- Top half of a folding toy quadcopter's body; 200,000 a year. Indoor and garden use, 1 m drops.
- Datum: floor z = 0, centre plane x = 0, nose toward +y.
- Lower shell: seam at z 34 ahead of y 7.6, and at z 16.2 behind y 6.6.
- 1.4 mm tapping screws come from below at (±19.8, 23.7), (±19.8, −32.7) and (±17.9, 54.2), the last pair from z 31.9.
- The first four pass through arm pivots: 5 mm posts of the lower shell, which end at the seam. The arms' roots turn on these and end at the seam too, in collars of 5.1 mm bore and 7.6 mm outside. Each can bring a 271 N·mm tilting moment.
- Front arm rings: radius 5, z 29.3 to 30.5, with 0.35 mm notches to click at open and folded.
- Power switch: plunger top at (0, 10.2, 39.9), travel 0.25.
- Battery: 24.6 wide, top at z 26.1, slides in from the tail.
- Two 3 mm lamps at (±17.6, 45), behind lenses.
- Barometer at (6.3, 21), under foam that ends at z 33.65.
- Nothing above z 50.

One ABS moulding that opens straight up and down can do all these jobs, with walls of about 1.15 mm to save mass.

- Each pivot has a 3.4 mm boss with a 1.1 mm pilot. The boss lands on the lower shell's post and can't reach the arm's root. Crossed ribs, 7.4 by 8.6 mm, end level with the seam and hold the root's collar down.
- Two fingers, 1.2 mm thick and 3.4 wide, hang below the seam and click into the front arms' notches. No separate springs are needed.
- The power button is a tongue cut free by a 1 mm slot. Its neck is 3 mm wide and thinned to 0.95 to bend easily, and a peg stops 0.05 mm above the switch.
- Ribs 0.2 mm above the battery guide it.
- A cross of ribs backs the barometer's foam.
- Lens pockets have a floor at z 36.1, with a hole for each lamp and a web to the side wall.
- The raised panel puts the top at z 44.5.

CAD program (CadQuery, mm):

```python
"""Upper shell."""

from math import acos, cos, radians, tan
import cadquery as cq

WALL = 1.0
SHELL = 1.15
DRAFT = 1.0
PLAY = 0.1
PILOT = 1.1
BOSS = 3.4
FRONT_PIVOT, REAR_PIVOT = (19.8, 23.7), (19.8, -32.7)
FRONT_Z, REAR_Z = 25.7, 7.9
FRONT_SWEEP, REAR_SWEEP = 29, -32
ROOT_LOW, ROOT_TOP = 3.6, 8.2
RING_R = 5
DETENT_ANGLE = 183
DETENT_DEPTH = 0.35
DETENT_FLANK = 55
DETENT_CREST = 0.7
FINGER_W, FINGER_GAP, FINGER_T = 3.4, 0.2, {True: 1.2, False: 1.1}  # True for front arms, False for rear; only the front arms' fingers are on this part
TAIL_Y = -45.5
NOSE_Y = 64.4
ABOVE = 48
FRONT_RIM, REAR_RIM = FRONT_Z + ROOT_TOP + PLAY, REAR_Z + ROOT_TOP + PLAY
WAIST, SHOULDER, BROW = (16.8, 7.6), (25.7, 17), (22.9, 53.2)
BACK_ROWS = [(-46.2, 14.7, 31.8, 34.5, 34.9, 10.2, 35.1, 35.5), (-44.2, 14.8, 32.9, 37.3, 38, 10.2, 38.3, 38.9), (-41, 14.9, 33.9, 39.3, 40.1, 10.2, 40.4, 41.1),
             (-35, 15.1, 34.5, 40.5, 41.3, 10.3, 41.6, 42.4), (-19, 15.6, 35.1, 41.3, 42.2, 10.8, 42.5, 43.3), (-5, 16.2, 35.3, 41.6, 42.5, 11.3, 42.8, 43.7),
             (WAIST[1], WAIST[0], 35.3, 41.5, 42.5, 11.8, 42.9, 43.8), (SHOULDER[1], SHOULDER[0], 35.6, 40.2, 40.9, 11.8, 43.1, 43.8),
             (32, 24.55, 36.9, 41.3, 40.7, 11.3, 42.9, 43.5), (44, 23.6, 36.7, 41.1, 40.5, 11.3, 41.9, 42.5), (BROW[1], BROW[0], 36.1, 39.7, 39.6, 11.4, 40.3, 40.9),
             (59.5, 16.7, 35.7, 38.2, 38.5, 11, 38.8, 39.3), (65.5, 10.8, 35.1, 36.2, 36.4, 8.4, 36.6, 37)]
BACK_CORNERS = (0, 6, 7, 10, 12)
NOSE = [(12.9, NOSE_Y - 1), (0, NOSE_Y + 0.2, 60)]
FLARE = [(14.3, TAIL_Y + 0.4), (23.7, -40, 1), (25.3, -26.5, 1), (13.6, -16)]
FLARE_TOP, FLARE_GROOVES = 21.6, (-29, -31, -33)
PANEL, PANEL_H = [(9, -38.1, 6.5), (9, 25.5, 6.5)], 0.7
PANEL_GROOVE = (0.8, 0.35)
SEAM_Y, SEAM = 49.2, (0.6, 0.35)
BUTTON_Y, BUTTON_R, BUTTON_SLOT, BUTTON_ROOT, BUTTON_NECK = 8.6, 3.4, 1.0, 3.3, 3.0
BUTTON_HINGE = 0.95  # thickness of the neck
LENS = [(12.1, 58.6, 1.2), (12.6, 48, 20), (17, 37.4, 3), (22.8, 37, 1.5), (21.9, 51, 7)]
LENS_FLOOR = 36.1
LAMP = (17.6, 45)
LENS_WEB, LENS_WEB_D = (20.6, 53.3), 4  # joins each lens pocket's floor to the side wall at the brow
NOSE_SCREW, NOSE_SEAT = (17.9, 54.2), 30.9
PACK_W = 24.6
PACK_TOP = 26.1
FLIGHT_BOARD = (26, 42, 0.8)
FLIGHT_Z = 29.6
POWER_SWITCH = (0, 10.2)
BAROMETER = (6.3, 21)
BARO_PAD, BARO_PAD_Z = (5, 5, 3), 30.65  # the upper shell presses the foam a quarter of its thickness onto the sensor
SWITCH_H = 9.5


def both_sides(half):
    """Corners of the right side, from the rear forward, with their mirror images."""
    return [*half, *[(-c[0], *c[1:]) for c in half[::-1] if c[0]]]


def pair(x, y):
    return [(x, y), (-x, y)]


def oblong(x, y, w, h, r=0):
    return [(x + sx * w / 2, y + sy * h / 2, r) for sx, sy in ((-1, -1), (1, -1), (1, 1), (-1, 1))]


def group(parts):
    """Several parts on one stack, to be joined or cut together."""
    return cq.Workplane().newObject([shape for part in parts for shape in part.vals()])


def mitred(before, here, after, inset):
    """The corner of two lines after both have moved to their left by inset."""
    a, b = ((cq.Vector(*q[:2]) - cq.Vector(*p[:2])).normalized() for p, q in ((before, here), (here, after)))
    return cq.Vector(*here[:2]) + cq.Vector(-a.y - b.y, a.x + b.x) * (inset / (1 + a.dot(b))), a, b


def outline(corners, z=0, inset=0):
    """A closed wire through corners (x, y, radius), listed anticlockwise, moved inward by inset."""
    turns = []
    for before, here, after in zip([corners[-1], *corners], corners, [*corners[1:], corners[0]]):
        p, a, b = mitred(before, here, after, inset)
        if len(here) > 2 and here[2]:
            r, half = max(here[2] - inset * (1 if a.cross(b).z > 0 else -1), 0.2), acos(a.dot(b)) / 2
            turn = (p - a * (r * tan(half)), p + (b - a).normalized() * (r * (1 / cos(half) - 1)), p + b * (r * tan(half)))
        else:
            turn = (p,)
        turns.append([(v.x, v.y) for v in turn])
    path = cq.Workplane("XY", origin=(0, 0, z)).moveTo(*turns[0][-1])
    for turn in [*turns[1:], turns[0]]:
        path = path.lineTo(*turn[0])
        if len(turn) == 3:
            path = path.threePointArc(turn[1], turn[2])
    return path.close()


def ruled_loft(*outlines):
    return cq.Workplane(obj=cq.Solid.makeLoft([o.val() for o in outlines], True))


def prism(corners, z0, z1, inset=0, draft=DRAFT):
    """The outline drawn from z0 to z1, narrowing by the draft."""
    if draft:
        return ruled_loft(outline(corners, z0, inset), outline(corners, z1, inset + abs(z1 - z0) * tan(radians(draft))))
    return outline(corners, z0, inset).extrude(z1 - z0)


def rib(x, y, w, h, z0, z1, draft=DRAFT / 2):
    return prism(oblong(x, y, w, h), z0, z1, draft=draft)


def peg(at, d, z0, z1, draft=DRAFT / 2):
    """A boss, pin or cored hole: d across at z0, narrowing toward z1 by the draft."""
    base, way = cq.Vector(*at, z0), cq.Vector(0, 0, 1 if z1 > z0 else -1)
    h = abs(z1 - z0)
    if draft:
        return cq.Workplane(obj=cq.Solid.makeCone(d / 2, d / 2 - h * tan(radians(draft)), h, base, way))
    return cq.Workplane(obj=cq.Solid.makeCylinder(d / 2, h, base, way))


def pilot(at, d, z0, z1):
    """A screw's cored hole with its lead-in."""
    lead = 0.2 if z1 > z0 else -0.2
    shank = peg(at, d + 0.06, z0, z1) if abs(z1 - z0) > 4 * d else peg(at, d, z0, z1, 0)
    return [shank, peg(at, d + 0.4, z0, z0 + lead * 1.2, 45)]


def right_and_left(parts):
    return [*parts, *[p.mirror("YZ") for p in parts]]


def detent_flank(r):
    """Half the width of the finger's ridge at radius r."""
    return DETENT_CREST / 2 + (r - RING_R + DETENT_DEPTH) / tan(radians(DETENT_FLANK))


def at_right_pivot(part, front):
    """A feature drawn about the origin, with its arm open along +x, set at a pivot of the right side; a rear one is mirrored first."""
    part = part if front else part.mirror("XZ")
    return part.rotate((0, 0, 0), (0, 0, 1), FRONT_SWEEP if front else REAR_SWEEP).translate((*(FRONT_PIVOT if front else REAR_PIVOT), 0))


def detent_finger(front, root, tip):
    """A springy finger whose ridge clicks into the notches of the root's ring."""
    r, w, t, crest = RING_R + FINGER_GAP, FINGER_W / 2, FINGER_T[front], RING_R - DETENT_DEPTH
    section = [(r, -w), (r + t, -w), (r + t, w), (r, w), (r, detent_flank(r)), (crest, DETENT_CREST / 2), (crest, -DETENT_CREST / 2), (r, -detent_flank(r))]
    return at_right_pivot(prism(section, tip, root, draft=-DRAFT / 2).rotate((0, 0, 0), (0, 0, 1), DETENT_ANGLE), front)


def below_rim():
    """All that lies below the seam of the shells, which steps down behind the shoulders."""
    return (
        cq.Workplane("YZ")
        .polyline([(-90, -30), (110, -30), (110, FRONT_RIM), (WAIST[1], FRONT_RIM), (WAIST[1] - 1, REAR_RIM), (-90, REAR_RIM)])
        .close()
        .extrude(70, both=True)
    )


def back_section(row, foot):
    y, w, side, fender, valley, crease_x, crease_z, crown = row
    at = lambda z: w + (FRONT_RIM - z) * tan(radians(1.5))
    run = w - crease_x
    right = [(at(side), side), (at(side) - 0.15, side + 0.65 * (fender - side)), (w - 0.3 * run, fender), (crease_x + 0.33 * run, valley), (crease_x, crease_z)]
    left = [(-x, z) for x, z in right[::-1]]
    return (
        cq.Workplane("XZ", origin=(0, y, 0))
        .moveTo(at(foot), foot)
        .lineTo(*right[0])
        .bezier(right[1:], includeCurrent=True)
        .bezier([(0, 2 * crown - crease_z), left[0]], includeCurrent=True)
        .bezier(left[1:], includeCurrent=True)
        .lineTo(-at(foot), foot)
        .close()
        .val()
    )


def back(inset=0):
    """The sculpted back of the aircraft, or the room that lies inset under it."""
    rows, foot = [], REAR_RIM - 2 - inset
    for k, row in enumerate(BACK_ROWS):
        y = row[0]
        before, after = (BACK_ROWS[k - 1] if k else (y - 1, *row[1:])), (BACK_ROWS[k + 1] if k + 1 < len(BACK_ROWS) else (y + 1, *row[1:]))
        plan = mitred(*[(r[1], r[0]) for r in (before, row, after)], inset)[0]
        top = mitred(*[(r[0], r[-1]) for r in (before, row, after)], -inset)[0]
        drop = row[-1] - top.y
        rows.append((plan.y + top.x - y, plan.x, row[2] - 0.4 * drop, row[3] - drop, row[4] - drop, row[5] - 0.3 * inset, row[6] - drop, top.y))
    skin = cq.Workplane()
    for first, last in zip(BACK_CORNERS, BACK_CORNERS[1:]):
        skin = skin.union(cq.Workplane(obj=cq.Solid.makeLoft([back_section(row, foot) for row in rows[first:last + 1]])))
    ends = both_sides([(40, TAIL_Y), (40, NOSE_Y - 3.5), *NOSE])
    return skin.intersect(ruled_loft(outline(ends, 10, inset), outline(ends, ABOVE, inset + 0.35)))


def upper_body(inset):
    """The back with its raised panel and the tail flares."""
    flare = both_sides(FLARE)
    skin = back(inset)
    panel = skin.translate((0, 0, PANEL_H)).intersect(prism(both_sides(PANEL), FRONT_RIM + 3, ABOVE, inset=1.3 * inset, draft=0))
    return skin.union(panel).union(
        ruled_loft(outline(flare, REAR_RIM - 1.5 - inset, inset - 0.05), outline(flare, FLARE_TOP - 0.6 - inset, inset + 0.2), outline(flare, FLARE_TOP - inset, inset + 0.6))
    )


def groove(strip, depth):
    """The part of an upright strip that lies within depth of the back's surface."""
    return strip.cut(back().translate((0, 0, -depth)))


def panel_groove():
    width, depth = PANEL_GROOVE
    ring = prism(both_sides(PANEL), FRONT_RIM + 3, ABOVE, inset=-width, draft=0).cut(prism(both_sides(PANEL), FRONT_RIM + 2, ABOVE + 1, inset=0.05, draft=0))
    return groove(ring, depth)


def lens_pockets(z0, z1, inset=0, draft=0):
    return right_and_left([prism(LENS, z0, z1, inset, draft)])


def pack_way(low, top, width=PACK_W + 0.4):
    """An opening in the tail wall."""
    return rib(0, TAIL_Y, width, 5, low, top, DRAFT)


def button_slot():
    """The slot that frees the power button."""
    level = cq.Workplane("XY", origin=(0, 0, BACK_ROWS[6][-1] - 2))
    middle = (BUTTON_Y + BUTTON_ROOT) / 2
    return (
        level.moveTo(0, BUTTON_Y).circle(BUTTON_R + BUTTON_SLOT).extrude(5)
        .union(level.moveTo(0, middle).rect(BUTTON_NECK + 2 * BUTTON_SLOT, BUTTON_Y - BUTTON_ROOT).extrude(5))
        .cut(level.moveTo(0, middle).rect(BUTTON_NECK, BUTTON_Y).extrude(5))
        .cut(level.moveTo(0, BUTTON_Y).circle(BUTTON_R).extrude(5))
    )


def button_hinge():
    """The pocket that thins the power button's neck and the panel behind it."""
    return rib(0, BUTTON_ROOT - 1.2, 10, 7.4, BACK_ROWS[6][-1] - 2, ABOVE, 10).intersect(back().translate((0, 0, PANEL_H - BUTTON_HINGE)))


def power_symbol(z):
    level = cq.Workplane("XY", origin=(0, 0, z))
    return (
        level.moveTo(0, BUTTON_Y).circle(2.75).circle(2.15).extrude(1)
        .cut(level.moveTo(0, BUTTON_Y + 1.6).rect(2.8, 3).extrude(1))
        .union(level.moveTo(0, BUTTON_Y + 1.6).rect(0.6, 2.8).extrude(1))
    )


def pad_post(top):
    """The cross of ribs that carries the barometer's pad."""
    return [rib(*BAROMETER, *size, BARO_PAD_Z + BARO_PAD[2], top, -DRAFT / 2) for size in ((WALL, 4.6), (4.6, WALL))]


def make_upper_shell():
    pivots = [(at, FRONT_RIM) for at in pair(*FRONT_PIVOT)] + [(at, REAR_RIM) for at in pair(*REAR_PIVOT)]
    nose_post, finger_tip, crown = NOSE_SEAT + WALL, FRONT_Z + ROOT_LOW + PLAY, BACK_ROWS[6][-1] + PANEL_H
    room = (
        upper_body(SHELL)
        .cut(group(lens_pockets(LENS_FLOOR - WALL, ABOVE, -SHELL, -DRAFT)))
        .cut(group([peg(at, LENS_WEB_D, LENS_FLOOR - WALL, ABOVE, -DRAFT) for at in pair(*LENS_WEB)]))
        .cut(group([peg(at, BOSS, rim, ABOVE, -DRAFT / 2) for at, rim in pivots]))
        .cut(group([rib(*at, *size, rim, ABOVE if rim > FLARE_TOP else FLARE_TOP, -DRAFT / 2) for at, rim in pivots for size in ((WALL, 8.6), (7.4, WALL))]))  # these keep the arms down
        .cut(group([rib(x, -21, WALL, 42, PACK_TOP + 0.2, ABOVE, -DRAFT / 2) for x in (-7, 7)]))  # battery guides
        .cut(group(pad_post(ABOVE)))
        .cut(group([peg(at, BOSS, nose_post, ABOVE, -DRAFT / 2) for at in pair(*NOSE_SCREW)]))
        .cut(group([*right_and_left([detent_finger(True, ABOVE, finger_tip)]), peg((0, POWER_SWITCH[1] + 0.7), 2, FLIGHT_Z + FLIGHT_BOARD[2] + SWITCH_H + 0.05, ABOVE, -DRAFT)]))
    )
    return (
        upper_body(0)
        .cut(group([room, below_rim()]))
        .union(group([peg(at, BOSS, nose_post, FRONT_RIM, -DRAFT / 2) for at in pair(*NOSE_SCREW)]))
        .union(group([*right_and_left([detent_finger(True, FRONT_RIM, finger_tip)]), *pad_post(FRONT_RIM)]))
        .union(rib(0, TAIL_Y + 0.5, 6, 0.9, PACK_TOP, PACK_TOP + 1.6))  # land for the gate, behind the battery's cap
        .cut(group(lens_pockets(LENS_FLOOR, ABOVE, draft=-DRAFT)))
        .cut(group([groove(rib(0, SEAM_Y, 25.6, SEAM[0], LENS_FLOOR + 3, ABOVE, 0), SEAM[1]), panel_groove()]))
        .cut(button_slot())
        .cut(button_hinge())
        .cut(power_symbol(crown - 0.35))  # the power symbol, sunk in the button
        .cut(group([pack_way(REAR_RIM - 1, PACK_TOP + 0.2), *[peg(at, 3.05, LENS_FLOOR - WALL, LENS_FLOOR, 0) for at in pair(*LAMP)]]))
        .cut(group(right_and_left([peg((25.3 + (y + 26.5) * 0.118 + 0.2, y), 1.1, REAR_RIM + 1, FLARE_TOP + 1, -4) for y in FLARE_GROOVES])))
        .cut(group([h for at, rim in pivots for h in pilot(at, PILOT, rim, rim + 4.3)] + [h for at in pair(*NOSE_SCREW) for h in pilot(at, PILOT, nose_post, nose_post + 3.5)]))
    )


result = make_upper_shell()
```
